Some terminals on a 25 V, 266 A battery stay live even when it is switched off. Design the guard that keeps fingers and tools away from them. The origin is the battery's axis at the tray's top face.

- Tray radius 94 mm. A circuit board starts at y = -16 mm; the bare live terminals lie aft of it.
- The tray's aft rim is cut away on both sides, from 16 mm off the middle outward. Each cutout's outer edge slants from 62 mm off the middle at y = -52 mm to the rim, 72 mm off the middle at y = -60.4 mm. A live copper tab rises through each cutout, up to 89 mm from the axis. The battery's insulating sheet lies 5 mm below the tray's top face, with a sponge pad of 90 mm radius between it and the tray. In the robot a foam collar stands 1 mm outside the tray and 5.3 mm above its top face.
- Screw heads on the terminals reach 27.1 mm high.
- Power sockets pass upward at y = -28.9 mm: plus at x = 34 and 2, neck 16 mm; minus at x = -26 and -52, neck 15 mm. Their plugs begin 32 mm up.
- M3 standoffs, 27 mm high, at (-17, -70) and (58, -30).
- A control unit, 17 mm high, runs out forward from x = -64 to -14. A charging lead leaves at x = 18, up to 23.8 mm high. The barrel of its lug, 4.8 mm across, is bare and live and reaches forward to y = -8.9 mm. Below it the fuse holder's plastic front stands at y = -19.9 mm, from 3 to 13.2 mm high.
- Plus and minus must be kept apart.
- 600 a year.

A loose tool across these terminals would short a battery that can give hundreds of amps, so the guard is one closed box in flame-retardant PC-ABS. It is injection-moulded, with 1.6 mm walls and 1 degree of draft.

Its ceiling is 29 mm up, 1.9 mm above the highest screw heads. The top is at 30.6 mm, which leaves 1.4 mm under the plugs. The plan follows the tray's round edge, is 134 mm wide and stops at y = -17 mm, 1 mm short of the board.

A partition at x = -10.5 mm runs between control unit and fuses and parts minus from plus. It thins from 1.6 mm at the ceiling to 1.1 mm at its foot, with only half a degree of draft on each side. The socket holes are 16.6 and 15.6 mm, only 0.3 mm clear of the necks all round.

Two notches in the front wall pass the control unit and the charging lead with about 0.5 mm above each. Two short bosses land on the standoffs.

At the charging lead the cover alone can't keep live metal out of reach: the lug's barrel stands over 8 mm out of the front wall, and under it an opening about 7 mm wide and 5.8 mm high would let a tool in to the terminal. The charging lead's designer is therefore asked for a heat-shrink sleeve 0.5 mm thick, over the whole barrel and onto the lead's insulation. The notch is 7 mm wide at its top and 24.8 mm high, to pass the barrel with its sleeve. The fuse holder's designer is asked for a strip of 0.5 mm polycarbonate, 12 mm wide and 18 mm high, that stands on the tray, glued to the holder's front. It closes the opening below the barrel, and also the 3 mm gap under the holder, through which a long thin tool could reach the plus tab. The battery needs both before it is safe to handle.

Over the tray's two cutouts a level rim would hang 5 mm above the insulating sheet, with a live tab about 5 mm behind its outer face. The foam collar shuts these gaps in the robot, but once the battery is lifted out a tool could reach in. The rim therefore runs 4.5 mm lower on both sides, from 17 mm off the middle round the cover's aft corner and forward to y = -57.5 mm, 1 mm short of the tray. That leaves 0.5 mm above the sheet, and at the low rim's ends no more than the 2 mm between tray and sheet. Along the cover's sides the sponge pad is in its way for about 4 mm. The pad's designer is asked to cut it back to the tray's edge there, from 62 mm off the middle outward.

The model, in FreeCAD:

```python
"""Terminal cover. It shuts in the tabs, the fuses and all that the switch can't make dead, with a wall between plus and minus.
z = 0 lies 8.3 mm above the tray's top face; TRAY_Z is the tray's underside and COVER_Z its top face."""

import math
import FreeCAD as App
import Part
from FreeCAD import Vector

DRAFT = math.tan(math.radians(1))
CELL_L = 70.3
GROUPS = 6
PACK_R = 94
PACK_TURN = 270
HOLDER_LIP = 1.2
FENCE_H = 2
PLATE_T = 3
LINER_T = 0.5
PAD_GAP = 2
CRADLE_Z = -96
POST_L = CELL_L + 2 * (HOLDER_LIP + FENCE_H + LINER_T + PAD_GAP)
TRAY_Z = CRADLE_Z + PLATE_T + POST_L
TERMINAL_Z = TRAY_Z + 22
TERMINAL_R = 68
FUSE_PITCH = 30
FUSE_STEP = 16
POLES = {"plus": (16, 8), "minus": (15, 7)}  # the drives' sockets: neck and pin, unlike so that no plug fits the wrong one
COVER_W, COVER_FRONT, COVER_H, COVER_WALL, COVER_SPLIT, COVER_SCREWS = 134, -17, 10, 1.6, -10.5, [(-17, -70), (58, -30)]
HIGH_STANDOFF = 30
BMS_BOX = (-64, -14, -44, 62)
MINUS_XS = (-26, -52)


def bar(points, reach):
    """A straight bar whose section has these corners, and which runs from them by reach both ways."""
    section = Part.Face(Part.makePolygon([p - reach for p in points + points[:1]]))
    return section.extrude(reach * 2)


def bar_y(points, amount=PACK_R, y=0):
    """A bar along Y through corners (x, z)."""
    return bar([Vector(x, y, z) for x, z in points], Vector(0, amount, 0))


def bar_x(points, amount=PACK_R):
    """A bar along X through corners (y, z)."""
    return bar([Vector(0, y, z) for y, z in points], Vector(amount, 0, 0))


CLEAR = {3: 3.4, 4: 4.5, 5: 5.5}


def drafted(d, root, tip):
    """A round boss or core pin of diameter d at its tip, which grows toward its root."""
    length = abs(tip - root)
    return Part.makeCone(d / 2 + DRAFT * length, d / 2, length, Vector(0, 0, root), Vector(0, 0, tip - root))


TAB_ANGLE = 180 / GROUPS
PLUS_IN = App.Rotation(Vector(0, 0, 1), PACK_TURN + TAB_ANGLE).multVec(Vector(TERMINAL_R, 0, 0))
FUSE_INS = [PLUS_IN - Vector(k * FUSE_STEP, 0, 0) for k in range(3)]  # right drive, charger, left drive
FUSE_OUTS = [p + Vector(0, FUSE_PITCH, 0) for p in FUSE_INS]
OUTLETS = {"plus": FUSE_OUTS[::2], "minus": [Vector(x, FUSE_OUTS[0].y, 0) for x in MINUS_XS]}  # right drive, left drive
BMS_TOP = TERMINAL_Z - 2
CHARGE_LUG = (0.8, 20, 4.8)
LUG_SLEEVE = 0.5  # heat-shrink on the lug's barrel
COVER_Z, CEILING_Z = TRAY_Z + PLATE_T, TERMINAL_Z + COVER_H
RIM_DROP, RIM_START, RIM_FRONT = 4.5, 17, -57.5  # the rim runs so much lower over the tray's cutouts, from so far off the middle and forward to this y
RIM_Z = COVER_Z - RIM_DROP


def cover_form(inset):
    """It starts at the low rim's foot, wider by the draft, and so has its nominal plan at the tray's top face."""
    plan = inset - DRAFT * RIM_DROP
    top = CEILING_Z + COVER_WALL - inset
    height = top - RIM_Z
    lean = DRAFT * height
    radius, half, front = PACK_R - 0.2 - plan, COVER_W / 2 - plan, COVER_FRONT - plan
    sides = bar_y([(-half, RIM_Z), (half, RIM_Z), (half - lean, top), (-half + lean, top)])
    depth = bar_x([(-2 * PACK_R, RIM_Z), (front, RIM_Z), (front - lean, top), (-2 * PACK_R, top)])
    form = Part.makeCone(radius, radius - lean, height, Vector(0, 0, RIM_Z)).common(sides.common(depth))
    corners = [e for e in form.Edges if COVER_Z < e.CenterOfMass.z < TERMINAL_Z]  # the upright corners
    return form.makeFillet(2.2 - inset, corners)


wall, (x0, x1, _, _) = COVER_WALL, BMS_BOX
room = cover_form(wall)
partition = [(COVER_SPLIT + side * (0.55 + DRAFT / 2 * (z - COVER_Z)), z) for side, z in ((-1, COVER_Z), (1, COVER_Z), (1, CEILING_Z), (-1, CEILING_Z))]
room = room.cut(bar_y(partition))
for x, y in COVER_SCREWS:
    room = room.cut(drafted(7, CEILING_Z, TRAY_Z + HIGH_STANDOFF).translated(Vector(x, y, 0)))
for left, right, top in ((x0 - 0.5, x1 + 0.5, BMS_TOP + 0.5), (FUSE_OUTS[1].x - 3.5, FUSE_OUTS[1].x + 3.5, TERMINAL_Z + CHARGE_LUG[2] + LUG_SLEEVE + 0.5)):
    flare = DRAFT * (top - COVER_Z)
    notch = [(left - flare, COVER_Z), (right + flare, COVER_Z), (right, top), (left, top)]
    room = room.fuse(bar_y(notch, 2 * wall, COVER_FRONT)).removeSplitter()

cover = cover_form(0).cut(room)
# the rim ends at the tray's top face, except over the cutouts
flare = DRAFT * RIM_DROP
middle = [(-RIM_START - flare, RIM_Z), (RIM_START + flare, RIM_Z), (RIM_START, COVER_Z), (-RIM_START, COVER_Z)]
cover = cover.cut(bar_y(middle)).removeSplitter()
ahead = [(RIM_FRONT - flare, RIM_Z), (0, RIM_Z), (0, COVER_Z), (RIM_FRONT, COVER_Z)]
cover = cover.cut(bar_x(ahead)).removeSplitter()
for pole, places in OUTLETS.items():
    for p in places:
        cover = cover.cut(Part.makeCylinder(POLES[pole][0] / 2 + 0.3, wall + 1, Vector(p.x, p.y, CEILING_Z - 0.2)))
for x, y in COVER_SCREWS:
    cover = cover.cut(Part.makeCylinder(CLEAR[3] / 2, CEILING_Z + wall - RIM_Z + 2, Vector(x, y, RIM_Z - 1)))

result = cover.removeSplitter()
Part.show(result)
```
